Under a sumo robot's controller, a tub has to close the cell bay and plug onto the chassis. With the datum at the middle of its underside, it may meet 4.8 x 1.7 mm studs anywhere on a grid of 12 x 8 at 8 mm pitch. Six AA cells lie across it with their lowest line at z 3.5. The upper shell, 95.8 x 63.8 mm outside, starts at z 21. A tray inside has a band of 92.3 x 60.4 mm from z 18.5 to 23. Its long sides carry four barbs, 5 mm long, at x ±28, with tips 30.76 mm from the centre line and upward ledges at z 19.6. The rails beside it are 64.2 mm apart. Cells are changed between bouts without tools. The tub bears the controller and what stands on it, about 4 N. One is made a year.

The tub must grip studs below, let go of the tray above by hand, and fit between the rails. Sintered PA12 suits all three: it is elastic enough for snaps, and one piece needs no mould.

Outside it matches the upper shell at 95.8 x 63.8 mm and leaves 0.2 mm to each rail. The walls are 1.54 mm thick. The underside is a recess 2.1 mm deep, with 77 tubes of 6.58 mm between the stud places, so it holds wherever the chassis offers studs. Above it a floor of 1.1 mm ends at z 3.2, just under the cells.

Grooves in the long walls receive the barbs. They are 5.8 mm long and leave 1.09 mm of wall behind. The groove's upper face starts 0.45 mm above the barb's ledge, so the barb drops in before the rim seats, even if the cells' springs lift the tray's edges a little. This face slopes at 45°, from z 20.05 where the groove is deepest to z 20.5 at the wall's inner face, so that a firm pull by hand slides the walls off the barbs. A square face would overlap the barb's square ledge by 0.4 mm and not let go, since the tray's band, 0.15 mm behind the wall, leaves no room to press the wall outwards.

To pass the barbs, each long wall bulges by 0.4 mm. As a strip 95.8 mm long, 1.54 mm thick and 17 mm high, with a modulus of 1700 MPa, it takes 3 x 1700 x 29.2 / 17³ x 0.4 = 12 N. On the slope, with a friction of 0.3, that is a pull of 12 x 1.3 / 0.7 = 22 N a side, and somewhat more for the stiff corners. One side can go first. The tub is gripped by its ends, so that no finger holds the long walls in. The rails' studs end at z 4.9, so nothing beside the barbs hinders the bulge. The tub and its cells weigh under 2 N, so they don't pull the catches open.

The model, in CadQuery:

```python
"""Controller cover. The dark tub that closes the cell bay; its underside takes studs."""

import cadquery as cq

PITCH = 8
PLATE = 3.2
GAP = 0.2
STUD_D = 4.8
CLUTCH = 0.04  # interference a side at the studs; the printer's offset is first trimmed on a trial plate
WALL, ROOF = 1.5 + CLUTCH, 1.1
TUBE_D = 6.5 + 2 * CLUTCH
TUBE_BORE = STUD_D - 2 * CLUTCH
RECESS = PLATE - ROOF
CATCH_H, CATCH_L, CATCH_RAMP, CATCH_RIM, PLAY = 0.4, 5, 1.1, 1.1, 0.15  # grooves are cut for ledges CATCH_RIM behind the walls' rim; the tray's barbs stand 0.3 lower than that
RCX_L = 12 * PITCH - GAP
RCX_W = 8 * PITCH - GAP
RCX_SEAM = 21
RCX_CATCH = 28, RCX_W / 2 - WALL, RCX_SEAM, -1


def catches(x, wall, rim, way, grooves=False):
    """Four barbs on a lip, or their grooves inside the long walls that slide over it; the walls rise `way` from their rim.

    A groove leaves play behind its barb's ledge, so that the barb drops in before the rim seats; its face there slopes at 45 degrees, so that a pull
    springs the wall off the barb.
    """
    ledge, root, tip = rim + way * CATCH_RIM, wall - PLAY, wall + CATCH_H
    if grooves:
        deep = tip + PLAY / 3
        corners = [(y, ledge + way * z) for y, z in ((root, root - deep - PLAY), (deep, -PLAY), (deep, CATCH_RAMP + PLAY), (root, CATCH_RAMP + PLAY))]
    else:
        corners = [(y, ledge + way * z) for y, z in ((root, 0), (tip, 0), (tip, GAP), (root, CATCH_RAMP))]
    return (
        cq.Workplane("YZ", origin=(x, 0, 0))
        .polyline(corners)
        .close()
        .extrude(CATCH_L / 2 + 2 * GAP * grooves, both=True)
        .mirror("YZ", union=True)
        .mirror("XZ", union=True)
    )


tubes = (
    cq.Workplane("XY")
    .rarray(PITCH, PITCH, 11, 7)
    .circle(TUBE_D / 2)
    .circle(TUBE_BORE / 2)
    .extrude(RECESS)
)

result = (
    cq.Workplane("XY")
    .box(RCX_L, RCX_W, RCX_SEAM, centered=(True, True, False))
    .faces(">Z")
    .workplane()
    .rect(RCX_L - 2 * WALL, RCX_W - 2 * WALL)
    .cutBlind(PLATE - RCX_SEAM)
    .cut(catches(*RCX_CATCH, grooves=True))
    .faces("<Z")
    .workplane()
    .rect(RCX_L - 2 * WALL, RCX_W - 2 * WALL)
    .cutBlind(-RECESS)
    .union(tubes)
)
```
